Make a stand for the tubes in which a robot prepares master mix: four of 1.5 or 1.7 mL and one of 5 mL. Its tip comes straight down into each, so tubes must stand upright at known places. Datum: the block's middle on the deck.

- Tubes: up to 10.8 and 16.3 mm in diameter, with cones shorter than 25 mm. The small ones go at (±20, ±9), the large one in the middle.
- Deck: two 5 mm pins, 4 mm high, at (23, 25) and (−13, −25). The user lifts the block off by hand, and must not be able to put it back turned round.
- Neighbours: another block at y −33, a rail at x 32, a chute at y 45 and the hood's wall at x −56.

It is wiped daily and lies under a germicidal lamp. Stuck tubes must come out without tools that grip them. One per robot, 300 a year.

Germicidal light ages most plastics, so the block is solid 6061, black anodised. At this volume it is milled and bored from bar, then turned over for the pins' holes.

It measures 58 x 62 x 34. That leaves 2 mm to the block in front and 3 to the rail, and at least 3.5 mm of metal outside the small bores.

The bores are 11 and 16.5 mm, a close slip fit. All are 30 deep: past the cones, so the straight part of each tube is guided and stands upright. A 4 mm floor remains. A 3.2 mm hole through it drains spills, and lets a rod push a stuck tube out from below.

The pin holes are 5.2 wide and 5 deep, with a small lead-in: 0.1 mm of play a side for a block that is set down by hand, and 1 mm above the pins so that it rests on the deck. The pins are unevenly placed, so a turned block meets them only 10 mm further right. Its side would then be at x 39, and the rail at 32 stops it, so it won't go down.

CAD program (build123d, mm):

```python
"""Mix block."""

from build123d import *

LEAD_IN = 0.5
WELL_PITCH = 9
BLOCK_W = 58
BLOCK_H = 34
BLOCK_DOWEL_XS = (23, -13)
MIX_L = 62
REAGENT_DOWEL_Y = 76
MIX_DOWEL_Y = 25
TUBE_BORE = 11
MIX_BORE = 16.5
BORE_DEPTH = 30
UP = (0, 0, 1)
DOWN = (0, 0, -1)
CUT, ON_BASE = Mode.SUBTRACT, (Align.CENTER, Align.CENTER, Align.MIN)


def at(point, way=UP, along=None):
    """A place whose z points along way."""
    return Location(Plane(point, x_dir=along, z_dir=way))


def span(middle, size):
    return middle - size / 2, middle + size / 2


def grid(middle, sizes):
    """The corners of a hole pattern."""
    return [(u, v) for u in span(middle[0], sizes[0]) for v in span(middle[1], sizes[1])]


def on_z(z, points):
    return [(x, y, z) for x, y in points]


def rect(us, vs, r=0):
    return [(us[0], vs[0], r), (us[1], vs[0], r), (us[1], vs[1], r), (us[0], vs[1], r)]


def outline(corners):
    """A polygon; a third number rounds its corner."""
    with BuildSketch() as sketch:
        Polygon(*[c[:2] for c in corners], align=None)
        for c in corners:
            if len(c) > 2 and c[2]:
                fillet(sketch.vertices().sort_by_distance((*c[:2], 0))[0], c[2])
    return sketch.sketch


def plate(axis, ends, shape, mode=Mode.ADD):
    """Extrudes a sketch or corners, drawn in (y, z), (x, z) or (x, y), along that axis from end to end."""
    low, high = sorted(ends)
    plane = {"x": Plane.YZ.offset(low), "y": Plane.XZ.offset(-high), "z": Plane.XY.offset(low)}[axis]
    extrude(plane * (outline(shape) if isinstance(shape, list) else shape), amount=high - low, dir=plane.z_dir, mode=mode)


def rods(points, way, d, length, mode=Mode.ADD):
    with Locations(*[at(p, way) for p in points]):
        Cylinder(d / 2, length, align=ON_BASE, mode=mode)


def holes(points, way, d, depth):
    rods(points, way, d, depth, CUT)


def seats(points, way, d, depth):
    """Bores that locate something, each with a lead-in."""
    holes(points, way, d, depth)
    with Locations(*[at(p, way) for p in points]):
        Cone(d / 2 + LEAD_IN, d / 2, LEAD_IN, align=ON_BASE, mode=CUT)


REAGENT_DOWELS, MIX_DOWELS = (list(zip(BLOCK_DOWEL_XS, (y, -y))) for y in (REAGENT_DOWEL_Y, MIX_DOWEL_Y))


def tube_block(length, dowels):
    plate("z", (0, BLOCK_H), rect(span(0, BLOCK_W), span(0, length), 2))
    seats(on_z(0, dowels), UP, 5.2, 5)


def tube_bores(points, d, depth):
    """Bores with a drain, through which a tube can be pushed out."""
    holes(on_z(BLOCK_H, points), DOWN, d, depth)
    holes(on_z(BLOCK_H, points), DOWN, 3.2, BLOCK_H)


with BuildPart() as mix:
    tube_block(MIX_L, MIX_DOWELS)
    tube_bores(grid((0, 0), (40, 2 * WELL_PITCH)), TUBE_BORE, BORE_DEPTH)
    tube_bores([(0, 0)], MIX_BORE, BORE_DEPTH)

result = mix.part
```
